- End cover of a robot's elbow. It encloses the motor that turns the forearm.
- Origin: where the elbow axis (y) crosses the forearm axis (z, positive away from the wrist); mm.
- The casting is a barrel of radius 92.5 on the elbow axis, open toward -y with its edge at y -8.8. A neck of radius 70 runs down the forearm axis. On this side it is open to z -86 at the seam, and the edge slopes away to z -88 at y -70.
- Six M4 tapped posts, faces at y -10: (x ±50, z 66), (±83, 0), (±64, -66).
- The motor and its sockets reach y -74 between z -37 and 43.
- The elbow swings under a fixed hub whose nearest face passes 150 from the elbow axis.
- No working load; hands and tools may knock it. Indoors.
- Quantity: 400 a year.

With the motor's sockets at y -74, the end face goes to y -82. Less a 2.5 mm wall, that leaves about 5 mm for the sockets.

The shape carries on the casting's barrel: radius 92.5 at the seam, narrowing toward 89 for mould draft, with a 48 mm radius round the end. An 18 mm blend leads into a half neck that reaches z -85 at the seam and slopes to z -87 at y -70, about 1.2 mm short of the casting's edge all the way. The neck's corners lie about 110 mm from the elbow axis, so the fixed hub is cleared by 40 mm.

A double-curved shell with a branch suits injection moulding, here in PC-ABS V0, where sheet would need several joined pieces.

The six M4 screws stay at the seam, at the bottom of deep 12 mm pockets. This keeps the screws short and clamps 2.5 mm of plastic straight onto the posts. The pockets open sideways through the shell.

The model, in CadQuery:

```python
"""Elbow dome."""

import math
import cadquery as cq

COVER_WALL = 2.5
DRAFT = 1.2  # unmachined faces lean from the parting
LEAN = math.tan(math.radians(DRAFT))
COVER_CLEAR = 4.8
ARM_R = 92.5
DOME_Y, DOME_CORNER, DOME_SEAM, DOME_FOOT, ELBOW_RIM = -82, 48, -10, -85, 85.5
NECK_R = 70
NECK_END = -118
NECK_BLEND = 18
POCKET_D, POCKET_DEEP, BOSS_WALL = 12, 110, 1.8
SHUT = 0.03


def polar(r, degrees):
    return r * math.cos(math.radians(degrees)), r * math.sin(math.radians(degrees))


def pairs(places):
    """Spots on the seam at (a, b, out) and at their mirror images; their x points out degrees from x toward z."""
    spots = []
    for a, b, out in places:
        x, z = polar(1, out)
        for s in (1, -1):
            spots.append(cq.Plane(origin=(s * a, DOME_SEAM, b), xDir=(s * x, 0, z), normal=(0, -1, 0)))
    return spots


DOME_SPOTS = pairs([(*polar(83, 53), 53), (83, 0, 0), (64, -66, 0)])


def slot(plane, r):
    """A slot with one round end, open toward x."""
    m = r * math.sqrt(0.5)
    return (
        plane.moveTo(-r, 0)
        .threePointArc((-m, -m), (0, -r))
        .lineTo(40, -r)
        .lineTo(40, r)
        .lineTo(0, r)
        .threePointArc((-m, m), (-r, 0))
        .close()
    )


def pocket(place, d, z0):
    """A drafted pocket from height z0 upward, open toward the spot's x."""
    grow = POCKET_DEEP * LEAN
    foot = slot(cq.Workplane(place).workplane(offset=z0), d / 2)
    top = slot(foot.workplane(offset=POCKET_DEEP), d / 2 + grow)
    return top.loft(ruled=True, clean=False).solids().val()


def screw_hole(place):
    return (
        cq.Workplane(place)
        .cylinder(COVER_WALL + 1, COVER_CLEAR / 2, centered=(True, True, False), clean=False)
        .solids()
        .val()
    )


def elbow_skin(inset=0):
    # the corner between the dome's end and its leaning side
    r, y, corner = 89 - inset, DOME_Y + inset, DOME_CORNER - inset
    side_r, side_y = ARM_R - inset, DOME_SEAM + 2
    lean = math.atan2(side_r - r, side_y - y)
    t = corner / math.tan((math.pi / 2 + lean) / 2)
    half = (math.pi / 2 - lean) / 2

    barrel = (
        cq.Workplane(cq.Plane(origin=(0, 0, 0), xDir=(0, 0, 1), normal=(-1, 0, 0)))
        .moveTo(0, y)
        .lineTo(r - t, y)
        .threePointArc(
            (r - t + corner * math.sin(half), y + corner - corner * math.cos(half)),
            (r + t * math.sin(lean), y + t * math.cos(lean)),
        )
        .lineTo(side_r, side_y)
        .lineTo(side_r - 0.5, ELBOW_RIM + 16)
        .lineTo(0, ELBOW_RIM + 16)
        .close()
        .revolve(360, (0, 0, 0), (0, 1, 0), clean=False)
    )
    neck = cq.Workplane("XY", origin=(0, 0, NECK_END - 16)).cylinder(
        -30 - (NECK_END - 16), NECK_R - inset, centered=(True, True, False), clean=False
    )
    whole = barrel.union(neck, clean=False).solids()
    return whole.val().fillet(NECK_BLEND + inset, whole.edges("%BSPLINE").vals())


def dome_region():
    return (
        cq.Workplane("YZ", origin=(-150, 0, 0))
        .polyline([
            (DOME_SEAM, 150),
            (DOME_SEAM, DOME_FOOT),
            (DOME_SEAM - 130, DOME_FOOT - 130 * SHUT),
            (DOME_SEAM - 130, 150),
        ])
        .close()
        .extrude(300)
    )


def cover_outside():
    pockets = [pocket(s, POCKET_D, COVER_WALL) for s in DOME_SPOTS]
    holes = [screw_hole(s) for s in DOME_SPOTS]
    return elbow_skin().cut(*pockets).cut(*holes).clean()


def cover_inside():
    bosses = [pocket(s, POCKET_D + 2 * BOSS_WALL, 0) for s in DOME_SPOTS]
    return elbow_skin(COVER_WALL).cut(*bosses)


shell = cover_outside().cut(*cover_inside().Solids())
result = cq.Workplane(obj=shell).intersect(dome_region(), clean=False)
```
